Design the rear half of an electricity meter's case, at most 108 mm wide, which hangs indoors on a 35 x 7.5 mm top-hat rail of 1 mm sheet; we need 40,000 a year. In mm, with z forward from the case's back and x, y from the rail's centre, the rail face is at z 5.5, a 102.1 x 84.1 board rests at z 27.8, two terminal carriers stand at z 7.5 from y ±28.8 to ±39.4, and the front housing starts at z 39.5, its 5 wide barbs catching at y ±35, z 33. At x 0 its two sealing lugs, 9.6 wide, spring from z 36.4 with their outer faces at y ±42.25, and need room to bend 4° outward in finger wells 21 wide. Wires enter at z 13.5, above at x -9, 9, 27 and 45 and below every 9 from -9 to 45, and at x -44 and -29.6, z 32.5, on both edges; a screwdriver pulls a 12 wide latch slider at x -24 down 3 against 13 N, and no 12 mm finger may enter.

The base grips the rail, locates the measuring unit and lets wires in at both edges. At 40,000 a year a mould with four slides pays. Flame-retardant polycarbonate also insulates the live parts.

Walls are 2.4 mm and the floor 2 mm. The feet beside the rail are hollow from behind; solid, they would be 7.5 mm thick and sink. The recess is 35.4 mm at its mouth, 0.4 mm more than the rail. Two hooks, each 16 mm wide, reach 2 mm in from the recess's edge, behind the upper lip, and their 1.2 mm slot takes the 1 mm sheet. Below, guides leave the slider 0.2 mm a side, and an 8 mm wide pocket, closed toward the inside, admits the screwdriver.

Tall ribs carry the board and short ones locate the carriers. The measuring entries narrow from about 7 x 8 to 5.6 x 8 mm and the others are 11.2 x 5 mm, so a 12 mm finger stays out. Partitions 1.5 mm thick part the poles of both rows. Four windows in the side walls take the barbs.

CAD program (CadQuery, mm):

```python
"""Base."""

import math

import cadquery as cq

WIDTH = 107.5
HEIGHT = 89.5
WALL, CORNER, ROOT_R, DRAFT, PLAY = 2, 2, 0.5, 0.5, 0.2
SEAM = 39.5
INSIDE_W = 102.7
INSIDE_H = 84.7
LIP = 1.1
LIP_H = 1
RIB = 1.4
RIB_L = 4
NOTCH_X, NOTCH_W = (0, 18, 36), 10
SNAP_Y = 35
SNAP_Z = 33
SNAP_W = 5
BARB_H = 2
RAIL_FACE, RAIL_RECESS, RAIL_SLOT, RAIL_REACH = 5.5, 35.4, 1.2, 2
HOOK_X, HOOK_W, SKIRT = 36, 16, 1.6
FLOOR = RAIL_FACE + WALL
SLIDER_X, SLIDER_W, SLIDER_T, SLIDER_BACK, SLIDER_TRAVEL = -24, 12, 1.5, 0.3, 3
WING = 1.5
WING_END = -31.8
ACCESS_W, ACCESS_DEEP, ACCESS_Z = 8, 5, 18
SPRING_Y = -35
SEAT_W, SEAT_L = 6.4, 2.5
SLOT_W = 10.8
GRIP_W = 21
LUG_ROOT = 36.4
BOARD_T = 1.6
CURRENT_X, NEUTRAL_X, ENTRY, ENTRY_R, ENTRY_Z = (-9, 9, 27), 45, (7, 8), 2.5, 13.5
AUX_X, AUX_ENTRY, AUX_Z = (-44, -29.6), (11.2, 5), 32.5
VOLTAGE_X, TERMINAL_Y, POCKETS, POCKET_PITCH, CARRIER_X = (0, 18, 36), 34.5, 7, 9, 18
CARRIER_IN = 5.7
CARRIER_OUT = 4.9
COLLAR_Y = 7.4
MOUTH = (5.5, 8)
DIVIDER = 1.5
DIVIDER_Z = 20
MAIN_Z = 29.4
MAIN_BACK = MAIN_Z - BOARD_T
HOLD_X, HOLD_Y, PROP_AT = 49.8, 24, (-18, -8)
TERMINALS = [(x, 1) for x in (*CURRENT_X, NEUTRAL_X)] + [(x, -1) for x in (*CURRENT_X, NEUTRAL_X, *VOLTAGE_X)]
SIDES = (1, -1)


def level(root, tip):
    return cq.Plane(origin=(0, 0, root), xDir=(1, 0, 0), normal=(0, 0, tip - root))


def points(*places):
    return cq.Workplane("XY").pushPoints(list(places))


def grid(dx, dy, nx, ny, center=(0, 0)):
    return cq.Workplane("XY", origin=(*center, 0)).rarray(dx, dy, nx, ny)


def block(width, height, root, tip, bevel=0, at=points((0, 0))):
    """A rectangular boss or pocket, drafted from its root to its tip."""
    outline = cq.Sketch().rect(width, height)
    if bevel:
        outline = outline.vertices().chamfer(bevel).reset()
    solid = cq.Workplane(level(root, tip)).placeSketch(outline).extrude(abs(tip - root), taper=DRAFT).solids().val()
    return at.eachpoint(lambda loc: solid.moved(loc))


def guide_channel():
    """The way of the slider's wings, drafted toward the lower edge"""
    width, height = SLIDER_W + 2 * (WING + PLAY), WING + PLAY
    length = (HEIGHT - RAIL_RECESS) / 2 + 1
    spread = 2 * length * math.tan(math.radians(DRAFT))
    return (
        cq.Workplane("XZ", origin=(SLIDER_X, PLAY - RAIL_RECESS / 2, RAIL_FACE - WING / 2))
        .rect(width, height)
        .workplane(offset=length)
        .rect(width + spread, height + spread)
        .loft(ruled=True)
    )


edge, lip_z = RAIL_RECESS / 2, RAIL_FACE - RAIL_SLOT
guide_x, guide_l = SLIDER_W / 2 + PLAY, -edge - WING_END + SLIDER_TRAVEL

base = (
    block(WIDTH, HEIGHT, SEAM, 0, bevel=CORNER)
    .union(block(INSIDE_W + 2 * LIP, INSIDE_H + 2 * LIP, SEAM, SEAM + LIP_H, bevel=1.5))
    .cut(block(INSIDE_W, INSIDE_H, SEAM + LIP_H, FLOOR, bevel=1))
    .edges(cq.selectors.BoxSelector((-WIDTH, -HEIGHT, FLOOR - 0.5), (WIDTH, HEIGHT, FLOOR + 0.5)))
    .fillet(ROOT_R)
)
base = base.cut(block(2 * LIP, SNAP_W + 4 * PLAY, SEAM + LIP_H, SEAM, at=grid(INSIDE_W + LIP, 2 * SNAP_Y, 2, 2)))
# room for the sealing lugs to bend
lugs = grid(1, INSIDE_H, 1, 2)
base = base.cut(block(GRIP_W, 3 * LIP, SEAM + LIP_H, SEAM, at=lugs)).cut(block(SLOT_W, LIP, SEAM, LUG_ROOT, at=lugs))

# Rail recess, between two cored feet
inner, outer = edge + SKIRT, HEIGHT / 2 - WALL
base = (
    base.cut(block(WIDTH + 2, RAIL_RECESS, 0, RAIL_FACE))
    .cut(block(WIDTH - 2 * WALL, outer - inner, 0, RAIL_FACE, bevel=1, at=grid(1, inner + outer, 1, 2)))
    .cut(block(NOTCH_W, 3 * WALL, 0, RAIL_FACE, at=points(*[(x, HEIGHT / 2) for x in NOTCH_X])))
)

# Fixed hooks
hook = (
    cq.Workplane("YZ", origin=(HOOK_X, 0, 0))
    .polyline([(inner, lip_z), (edge - 1.4, lip_z), (edge - RAIL_REACH, lip_z - 0.4), (edge - RAIL_REACH, lip_z - WALL),
               (inner, lip_z - 3)])
    .close()
    .extrude(HOOK_W, taper=DRAFT)
)
base = base.union(hook).union(hook.mirror("YZ"))

# Slider guides, spring seat and screwdriver access
access = points((SLIDER_X, -HEIGHT / 2))
guides = grid(2 * guide_x + WING + WALL, 1, 2, 1, center=(SLIDER_X, -edge - (guide_l + SKIRT) / 2))
base = (
    base.union(block(ACCESS_W + 2 * WALL, ACCESS_DEEP + 1, FLOOR, ACCESS_Z + WALL,
                     at=points((SLIDER_X, -HEIGHT / 2 + ACCESS_DEEP / 2 + WALL - 0.5))))
    .cut(block(ACCESS_W, 2 * ACCESS_DEEP, RAIL_FACE, ACCESS_Z, at=access))
    .cut(block(2 * guide_x, HEIGHT - edge, 0, RAIL_FACE, at=access))
    .union(block(WING + WALL, guide_l + SKIRT, RAIL_FACE, RAIL_FACE - WING - WALL, at=guides))
    .cut(guide_channel())
    .union(block(SEAT_W, SEAT_L, RAIL_FACE + ROOT_R, SLIDER_BACK + SLIDER_T + PLAY,
                 at=points((SLIDER_X, SPRING_Y - SEAT_L / 2))))
)

# Ribs under the main board and behind the terminal carriers
carriers = grid(2 * POCKET_PITCH, 2 * (TERMINAL_Y - CARRIER_IN) - RIB - PLAY, 4, 2, center=(CARRIER_X, 0))
dividers = grid(POCKET_PITCH, 2 * (TERMINAL_Y + CARRIER_OUT + PLAY) + RIB_L, POCKETS - 1, 2, center=(CARRIER_X, 0))
base = (
    base.union(block(RIB_L, SKIRT, FLOOR, MAIN_BACK, at=grid(2 * HOLD_X + 1, HOLD_Y, 2, 3)))
    .union(block(SKIRT, RIB_L, FLOOR, MAIN_BACK, at=grid(1, INSIDE_H - RIB_L + 2, 1, 2, center=(sum(AUX_X) / 2, 0))))
    .union(block(1.5 * RIB_L, SKIRT, FLOOR, MAIN_BACK, at=points(PROP_AT)))
    .union(block(SKIRT, 1.5 * RIB_L, FLOOR, MAIN_BACK, at=points(PROP_AT)))
    .union(block(POCKET_PITCH - RIB - 2 * PLAY, RIB, FLOOR, FLOOR + 3, at=carriers))
    .union(block(DIVIDER, RIB_L, FLOOR, DIVIDER_Z, at=dividers))  # barriers between the carriers' collars
)

# Wire entries, which narrow inward, and snap windows
entry = cq.Sketch().rect(*ENTRY).vertices().fillet(ENTRY_R).reset()
mouth = cq.Sketch().rect(*MOUTH).vertices().fillet(ENTRY_R).reset()
for x, side in TERMINALS:
    depth = side * (HEIGHT / 2 - TERMINAL_Y - COLLAR_Y)
    base = base.cut(
        cq.Workplane("XZ", origin=(x, side * HEIGHT / 2, ENTRY_Z))
        .placeSketch(entry, mouth.moved(cq.Location(cq.Vector(0, 0, depth))))
        .loft()
    )
aux = cq.Sketch().push([(x, AUX_Z) for x in AUX_X]).rect(*AUX_ENTRY).reset().vertices().fillet(0.5).reset()
for side in SIDES:
    base = base.cut(
        cq.Workplane("XZ", origin=(0, side * HEIGHT / 2, 0)).placeSketch(aux).extrude(1.5 * WALL, both=True)
    )
    base = base.cut(
        cq.Workplane("YZ", origin=(side * WIDTH / 2, 0, SNAP_Z + PLAY - (BARB_H + PLAY) / 2))
        .rarray(2 * SNAP_Y, 1, 2, 1)
        .rect(SNAP_W + 2 * PLAY, BARB_H + PLAY)
        .extrude(1.5 * WALL, both=True)
    )

result = base
```
